Design the end knob of a plastic handlebar on a home robot. It finishes the open end of the grip, beside a moulded fist that is closed round it.

- Datum: the grip's end face.
- The grip is a tube, 15 mm outside and 10 mm bore, made of two half shells in white ABS. The end must also hold these together.
- The fist is a rounded body, 52 mm across and 60 mm long, with its middle 26 mm inside the grip's end, so its crown is level with the datum. Its length lies across the grip, and it is fuller toward the knuckles: there, 15.5 mm from the grip's axis, its surface lies only 2.7 mm inside the datum. The knob must hide the gap where the grip leaves the fist and must not touch the fist.
- It carries no share of the tray's load, but people will pull and twist it. It must not come off in normal use.
- No sharp edges; wiped with household cleaner.
- Two per robot, 4,000 a year.

I make the knob a shallow cup, 35 mm across and 6 mm deep, that opens toward the fist. Its rim reaches 2 mm past the grip's end and covers the gap. The cup's floor lies 4 mm from the rim, so the fist's crown has 2 mm of air inside. The fist comes nearest at the rim's inner edge, on the knuckle side, where 0.75 mm is left. A handlebar that sits 0.8 mm off to one side brings a knob against its fist, so this gap must be measured on the first robots before the knobs are bonded.

A hollow plug, 9.9 mm in diameter at the collar, 9.5 mm at the tip and 16 mm long, goes into the 10 mm bore. It is bonded there with an adhesive that fills the gap of 0.05 to 0.25 mm a side, and the long plug ties both half shells together at their weakest place. A small collar above it bears on the grip's end face and sets the depth. Screws would show, and a snap fit would let the half shells part.

ABS matches the grip in colour and bonds well to it. The part is injection moulded in a plain cup mould, with the cup 2 mm thick; the core forms the plug. The outer edge is rounded to 3.5 mm for the hand. Fingers that pull the knob reach behind its rim, where square edges would miss the need for no sharp edges, so both edges of the rim are rounded to 0.5 mm. The mould parts where the outer round ends, 0.5 mm from the rim.

The model, in CadQuery:

```python
"""Bar end. The origin is the middle of the cup's rim, and Z points outward, away from the fist; the grip's end face lies at z = 2."""

import math
import cadquery as cq


def tan(degrees):
    return math.tan(math.radians(degrees))


WALL = 2.5
THIN_WALL = 2
GRIP_D = 15
GRIP_END = 154
BAR_END_D, BAR_END_WIDTH, BAR_END_X, BAR_END_PLUG = 35, 6, 152, 16


def turned(profile):
    """The solid of a profile (radius, height) about Z."""
    return cq.Workplane("XZ").polyline(profile).close().revolve(360, (0, 0, 0), (0, 1, 0))


def drum(d, height, edge, inset):
    """A drafted drum with a rounded top edge."""
    radius, top = d / 2 - inset, height - inset
    body = turned([(0, 0), (radius, 0), (radius - top * tan(1), top), (0, top)])
    return body.faces(">Z").edges().fillet(edge - inset)


def bar_end_skin(inset):
    return drum(BAR_END_D, BAR_END_WIDTH, 3.5, inset)


r, floor, shoulder = GRIP_D / 2 - WALL - 0.05, BAR_END_WIDTH - THIN_WALL, GRIP_END - BAR_END_X
end = bar_end_skin(0).cut(bar_end_skin(THIN_WALL))
# Its plug is bonded in the grip
end = end.union(turned([(r - 1.3, shoulder - BAR_END_PLUG), (r - 0.2, shoulder - BAR_END_PLUG), (r, shoulder), (r + 0.7, shoulder), (r + 0.7, floor), (r - 1.5, floor)]))
end = end.edges("%CIRCLE").filter(lambda e: e.radius() < GRIP_D / 2 and abs(e.Center().z - floor) < 0.01).fillet(THIN_WALL / 2)
# Both edges of the rim, which fingers reach behind
end = end.edges("%CIRCLE").filter(lambda e: abs(e.Center().z) < 0.01).fillet(0.5)

result = end
```
